This part closes the back of an LC plug, carries the cable's pull and gives the thumb something to press.
- Datum: plug nose, z toward the cable, mm.
- Housing: 4.47 square, ends at z 10.8. Bore 3.45 from z 5.95, opening to 3.53. Side windows 2.2 wide, z 7.2 to 8.8. Slits from z 3.9 to the end: 1.8 wide on the latch side, 2.4 opposite.
- Ferrule hub: flange 2.4 square, rear face at z 5.0, then a tail 2.2 in diameter to z 8.0, where the spring seats; floats up to 0.15 sideways; stop it after 1.15 of travel.
- Spring: 2.3 outside, z 8.0 to 13.8.
- Metal crimp post: 3.6 diameter from z 13.8, knurled where this part holds it, with a groove 2.8 in diameter at z 15.2 to 16.3. It must neither pull out nor turn.
- Boot: 5.9 in diameter, butts on this part's rear. Its end, rounded to radius 7 as seen from the side, reaches z 17.8 on the axis.
- Latch: round tip 6.8 over the axis at z 12.2 to 12.9, to be pressed toward the body.
- Neighbouring plugs at 6.25 centres.
- Load: 70 N on the post plus 5.5 N of spring.
- 500,000 a year, -20 to +70 °C.

A thumb arm that bends at every release calls for a tough plastic, and the post for a firm hold. PA6 moulded round the post gives both: it fills the groove against the pull and the post's knurl against turning.

The trigger starts at the rear and reaches forward over the latch. Its neck is about 0.5 thick so that it springs back, and its straight underside slides on the latch's tip.

Two barbs, 2.0 wide and about 0.45 deep in the windows, carry the pull. Their faces see 75.5 / (2 x 2.0 x 0.47) = 40 MPa. Damp nylon yields near 45, so this joint needs a pull test.

Keys 1.7 and 2.3 wide fill the slits. The wide one cannot enter the 1.8 slit, so the trigger can only face the latch. The stem's front face at z 6.15 stops the hub, and the spring's pocket narrows to 2.4 at the post. At its widest the body is 6.0 square, which leaves 0.25 to the next plug.

CAD program (CadQuery, mm):

```python
"""LC rear body."""

from math import radians, sqrt, tan
import cadquery as cq

DRAFT = 0.5
SLOPE = tan(radians(DRAFT))
PLAY = 0.1
END_PLAY = 0.2
FLOAT = 0.15
NECK_D = 3.6
EDGE = 0.15
LC_SIDE = 4.47
LC_CORNER = 0.4
LC_SEAM, LC_SHOULDER, LC_END, LC_BACK_W, LC_END_W, LC_SCALLOP_R = 10.8, 12.7, 18.5, 5.6, 6.0, 7
LC_WINDOW_W, LC_WINDOW_START, LC_WINDOW_END = 2.2, 7.2, 8.8  # the barb fills the window's rear end
LC_BACK_CORNER, LC_NOTCH_X, LC_NOTCH_W, LC_NOTCH_DEPTH = 0.9, 1, 0.5, 0.3
TRIGGER_W = 3.4
TRIGGER = [(-2.5, 17.2), (-3, 17.9, 0.3), (-5.4, 15.2, 1), (-5.4, 14.4, 0.8), (-7.35, 12.3, 0.15), (-7.85, 12.3, 0.2), (-7.85, 13.8, 2),
           (-6.9, 15.3, 1.5), (-5.8, 15.4, 0.6), (-3.15, LC_END), (-2.5, LC_END)]
LC_STROKE = 1.15
LC_BORE_D = 3.45
LC_BARB_H = 2.2
LC_BARB_LAND = 0.7
LC_SLITS = ((-1, 1.8), (1, 2.4))  # side and width: the wide key butts on the narrow slit, so the trigger can only face the latch
LC_FLANGE_AF = 2.4
LC_FLANGE_END = 5.0
LC_HUB_END = 8.0
LC_SPRING = {"wire": 0.35, "outer": 2.3, "active_coils": 9, "free_length": 8.1, "fitted_length": 5.8}  # 5.5 N mated
LC_POCKET_D, LC_ANCHOR, LC_ANCHOR_W, LC_ANCHOR_D = 2.4, 15.2, 1.1, 2.8
LC_STOP = LC_FLANGE_END + LC_STROKE
LC_POST_START = LC_HUB_END + LC_SPRING["fitted_length"]
LC_SLIT_START, LC_RELIEF_END = 3.9, 6.7


def outline(points):
    """A closed outline; a third number rounds that corner."""
    corners = [point[:2] for point in points]
    sketch = cq.Sketch().polygon([*corners, corners[0]])
    for u, v, radius in (point for point in points if len(point) == 3):
        sketch = sketch.reset().vertices(cq.selectors.NearestToPointSelector((u, v, 0))).fillet(radius)
    return sketch.reset()


def section(steps):
    """Half section of a round piece, from (diameter, z) pairs."""
    return cq.Workplane("XZ").polyline([(d / 2, z) for d, z in steps]).close()


def round_solid(steps):
    """A solid of revolution under (diameter, z) pairs."""
    return section([(0, steps[0][1]), *steps, (0, steps[-1][1])]).revolve(360, (0, 0, 0), (0, 1, 0))


def slit(width, start, end, radius=0.3):
    """A drafted slit's outline, seen along x."""
    mouth = width / 2 + SLOPE * abs(end - start)
    return outline([(-width / 2, start, radius), (width / 2, start, radius), (mouth, end), (-mouth, end)])


def lc_scallop():
    """The hollow in the rear body's end, which the boot's end fills."""
    centre = LC_END + sqrt(LC_SCALLOP_R ** 2 - (LC_END_W / 2) ** 2)
    return cq.Workplane("XZ").center(0, centre).circle(LC_SCALLOP_R).extrude(LC_END_W, both=True)


LC_POST = [(NECK_D, LC_POST_START), (NECK_D, LC_ANCHOR), (LC_ANCHOR_D, LC_ANCHOR), (LC_ANCHOR_D, LC_ANCHOR + LC_ANCHOR_W),
           (NECK_D, LC_ANCHOR + LC_ANCHOR_W), (NECK_D, LC_END)]


def lc_rear_body_core():
    """The room for the hub's flange between the keys, and the spring's pocket."""
    return (
        cq.Workplane("XY", origin=(0, 0, LC_STOP))
        .rect(LC_FLANGE_AF + 2 * FLOAT, LC_FLANGE_AF + 2 * FLOAT)
        .extrude(LC_SLIT_START + END_PLAY - LC_STOP)
        .union(round_solid([(LC_POCKET_D + 2 * SLOPE * (LC_POST_START - LC_STOP), LC_STOP), (LC_POCKET_D, LC_POST_START)]))
    )


face, barb_w = LC_SEAM + END_PLAY, LC_WINDOW_W - 2 * PLAY
stem = round_solid([(LC_BORE_D - 0.3, LC_STOP), (LC_BORE_D - 0.05, LC_STOP + 0.3), (LC_BORE_D - 0.05, face)])

sections = [
    cq.Sketch()
    .rect(side, side)
    .vertices()
    .fillet(LC_CORNER if side == LC_SIDE else LC_BACK_CORNER)
    .reset()
    .moved(cq.Location((0, 0, z)))
    for z, side in ((face, LC_SIDE), (LC_SHOULDER, LC_SIDE), (LC_SHOULDER + 0.4, LC_BACK_W), (LC_END - 1.2, LC_END_W), (LC_END, LC_END_W))
]
back = cq.Workplane("XY").placeSketch(*sections).loft(ruled=True)
trigger = cq.Workplane("XZ").placeSketch(outline(TRIGGER)).extrude(TRIGGER_W / 2, both=True)
body = stem.union(back).union(trigger).cut(lc_scallop())

# the two barbs
inside = LC_BORE_D - 0.3
barbs = (
    section([(inside, LC_WINDOW_START), (2 * LC_BARB_H, LC_WINDOW_END - LC_BARB_LAND), (2 * LC_BARB_H, LC_WINDOW_END), (inside, LC_WINDOW_END)])
    .revolve(360, (0, 0, 0), (0, 1, 0))
    .intersect(cq.Workplane("XY").box(barb_w, LC_SIDE, 2 * LC_END))
)
body = body.union(barbs)

for side, width in LC_SLITS:  # keys that fill the housing's slits
    key = cq.Workplane("YZ").placeSketch(slit(width - PLAY, LC_SLIT_START + END_PLAY, face, EDGE)).extrude(side * LC_SIDE / 2)
    body = body.union(key)

# opens the stem's thin walls ahead of the barbs
relief = cq.Workplane("XY", origin=(0, 0, LC_STOP)).box(barb_w - 2 * PLAY, LC_SIDE, 2 * (LC_RELIEF_END - LC_STOP))

# notches for a duplex clip
notches = (
    cq.Workplane("XY", origin=(0, 0, face))
    .pushPoints([(LC_NOTCH_X, side * LC_SIDE / 2) for side in (1, -1)])
    .rect(LC_NOTCH_W, 2 * LC_NOTCH_DEPTH)
    .extrude(LC_SHOULDER - face - PLAY)
)

result = body.cut(relief).cut(notches).cut(lc_rear_body_core()).cut(round_solid(LC_POST))
```
